- Three of this one part make the base of a desktop robot arm; 15,000 are needed a year.
- Two lie back to back and are screwed to the desk. Together they may cover 100 x 100 mm at most.
- The third stands on the rear one. Its front face takes the turning servo's bracket, by four M3 screws on a 14 mm circle round an 8 mm hole, centred 60 mm above the desk.
- In front of that face the arm's lowest fork turns. Its lowest screw head passes 39.6 mm above the desk, and the lying pair must stay below it.
- A controller board of 63.5 x 45 mm hangs behind, on three M3 spacers. Its holes can follow this part's.
- The stretched arm tilts the servo bracket with 1.2 N m.
- Dry indoor use; hand tools only.

One shape has to serve lying and standing, so I choose a U with the same holes in both flanges. It is stamped and folded from 2 mm 5052-H32, with 2 mm inside bends.

The U is 90 mm long and its flanges reach 44 mm, so two back to back cover 90 x 88 mm. It is 28 mm wide, which leaves more than 11 mm under the fork's screw head. The flange's row of holes lies 32 mm from the web's outer face: 28 + 32 puts the servo bracket at 60 mm.

Web and flanges each carry three patterns, 35 mm apart, so any two beams bolt together. Two more holes near each flange's edge give the board a place for its second upper spacer.

The tilting moment gives 1,200 / 31 = 39 MPa if the whole row of holes shares it, which 5052 bears easily. The web's outer holes end 1.4 mm from the bends and would be pulled oval, so they are drilled after folding.

CAD program (CadQuery, mm):

```python
"""Beam. Web on z = 0, flanges up, length along x."""

import cadquery as cq

SHEET = 2
BEND_R = 2  # inside; the least that 5052-H32 bears
CENTRE_D, BOLT_D, BOLT_R = 8, 3.2, 7
BEAM_L, BEAM_H, BEAM_FLANGE, BEAM_CORNER = 90, 28, 44, 5
BEAM_PITCH, BEAM_ROW, BEAM_EXTRA = 35, 32, 13.5
CROSS = [(BOLT_R, 0), (0, BOLT_R), (-BOLT_R, 0), (0, -BOLT_R)]


def pattern(*centres):
    """Holes (x, y, diameter) of the common pattern at each centre."""
    return [hole for x, y in centres for hole in [(x, y, CENTRE_D)] + [(x + u, y + v, BOLT_D) for u, v in CROSS]]


def hole_sketch(plane, holes):
    sketch = cq.Workplane(plane)
    for x, y, d in holes:
        sketch = sketch.moveTo(x, y).circle(d / 2)
    return sketch


BEAM_STATIONS = (-BEAM_PITCH, 0, BEAM_PITCH)
BEAM_WEB_HOLES = pattern(*[(x, 0) for x in BEAM_STATIONS])
BEAM_FLANGE_HOLES = pattern(*[(x, BEAM_ROW) for x in BEAM_STATIONS]) + [(x, BEAM_ROW + BOLT_R, BOLT_D) for x in (-BEAM_EXTRA, BEAM_EXTRA)]

inside = (
    cq.Workplane("XY", origin=(0, 0, SHEET))
    .box(BEAM_L, BEAM_H - 2 * SHEET, BEAM_FLANGE - SHEET, centered=(True, True, False))
    .edges("|X and <Z")
    .fillet(BEND_R)
)
beam = (
    cq.Workplane("XY")
    .box(BEAM_L, BEAM_H, BEAM_FLANGE, centered=(True, True, False))
    .edges("|X and <Z")
    .fillet(BEND_R + SHEET)
    .cut(inside)
    .faces(">Z")
    .edges("|Y")
    .fillet(BEAM_CORNER)
    .cut(hole_sketch("XY", BEAM_WEB_HOLES).extrude(SHEET))
    .cut(hole_sketch("XZ", BEAM_FLANGE_HOLES).extrude(BEAM_H / 2, both=True))
)

result = beam
```
